At the tail of a lute's bowl nine rib tips run together under the soundboard's edge. We want a strip glued round the outside to cover and tie them.

Datum: the tail's outer face on the centre line, at the rim. The ribs fan at 20° steps about an axis 6 mm in front of the rim. Out to 41 mm from the axis they all lie in one flat face; beyond that each bends away at radius 103 mm. The outermost rib on each side leans 10° from square to the rim. The second ribs lie just below them and curve away sooner.

The soundboard will be trimmed flush with the strip's outside, so its upper edge must follow the rim. It should run well round both bends and end neatly on the outermost ribs. Handling knocks only, indoors. We build 200 lutes a year, with one strip each.

I make the strip from 1.6 mm maple veneer, cut flat and bent hot. The bend of radius 103 is about 64 thicknesses, so it takes the shape easily. It goes 60° round the bend on each side, about 300 mm in all, and its lower corners are rounded at 14 mm where it ends on the outermost ribs.

Depth is the main choice. Veneer bends one way only, so the strip can follow the outermost ribs but not the second ones as well. At 16 mm deep it stands off the second ribs by no more than about 0.15 mm, which glue fills. At 30 mm the gap would pass 1 mm. So it keeps 16 mm throughout and covers the tips where they are narrowest.

The part in FreeCAD (millimetres):

```python
"""Capping strip."""

import FreeCAD as App
import Part
from FreeCAD import Vector
from math import cos, radians, sin

RIBS, RIB_T, RIB_W = 9, 1.6, 57
RIB_ANGLE = 180 / RIBS
HALF = radians(RIB_ANGLE / 2)
TAIL_FLAT, TAIL_R, TAIL_BEND = 41, 103, 86
AXIS_Z = 6  # the ribs fan about an axis this far in front of the rim
CAP_NOSE, CAP_SLOPE = 14, 60  # the capping strip's ends: radius, degrees round the tail's bend
CAP_W = 16  # wood is bent one way only, and a strip that widened toward the tail would stand off the second ribs
FAR = 600


def way(angle):
    return Vector(cos(radians(angle)), sin(radians(angle)), 0)


TAIL_CENTRE = Vector(TAIL_FLAT, TAIL_R, 0)


def rib_points(inset):
    """The rib's profile round the tail, inset from its outer face: tip, three points of the bend."""
    tail = [TAIL_CENTRE + way(TAIL_BEND * k / 2 - 90) * (TAIL_R - inset) for k in range(3)]
    return [Vector(0, inset, 0), *tail]


def rib_strip(outer, inner):
    """An untrimmed strip that follows the middle rib between two insets."""
    a, b = rib_points(outer), rib_points(inner)
    # the middle rib's profile: x from the bowl's axis, y along it
    profile = Part.Wire([
        Part.LineSegment(a[0], a[1]).toShape(),
        Part.Arc(a[1], a[2], a[3]).toShape(),
        Part.LineSegment(a[3], b[3]).toShape(),
        Part.Arc(b[3], b[2], b[1]).toShape(),
        Part.LineSegment(b[1], b[0]).toShape(),
        Part.LineSegment(b[0], a[0]).toShape(),
    ])
    strip = Part.Face(profile).extrude(Vector(0, 0, RIB_W))
    return strip.translated(Vector(0, 0, -RIB_W / 2)).rotated(Vector(0, 0, 0), Vector(0, 1, 0), 90)


def rib_angle(n):
    """Rib 1 lies on the bass side."""
    return ((RIBS + 1) / 2 - n) * RIB_ANGLE


def rim_x(apothem):
    return (apothem - AXIS_Z * sin(HALF)) / cos(HALF)


def tail_point(angle):
    """A point of the rim, so many degrees round the tail's bend."""
    p = TAIL_CENTRE + way(angle - 90) * TAIL_R
    return Vector(rim_x(p.x), p.y, 0)


# square to the treble end
nose_start = Vector(-CAP_NOSE, 0, -CAP_W)
nose_middle = Vector(CAP_NOSE * (sin(radians(45)) - 1), 0, CAP_NOSE * (1 - cos(radians(45))) - CAP_W)
nose_end = Vector(0, 0, CAP_NOSE - CAP_W)
outline = Part.Wire([
    *Part.makePolygon([nose_end, Vector(0, 0, 0), Vector(-FAR, 0, 0), Vector(-FAR, 0, -CAP_W), nose_start]).Edges,
    Part.Arc(nose_start, nose_middle, nose_end).toShape(),
])
outline = Part.Face(outline).extrude(Vector(0, FAR / 2, 0)).translated(Vector(0, -FAR / 4, 0))
outline = outline.rotated(Vector(0, 0, 0), Vector(0, 0, 1), CAP_SLOPE).translated(tail_point(CAP_SLOPE))

treble_side = Part.makeBox(FAR, FAR, FAR, Vector(0, -FAR / 2, -FAR / 2))

strip = rib_strip(-RIB_T, 0)
strip = strip.rotated(Vector(0, 0, 0), Vector(0, 1, 0), rib_angle(RIBS))
strip = strip.translated(Vector(0, 0, AXIS_Z))
strip = strip.common(outline).common(treble_side)
strip = strip.fuse(strip.mirror(Vector(0, 0, 0), Vector(1, 0, 0))).removeSplitter()

result = strip
Part.show(result)
```
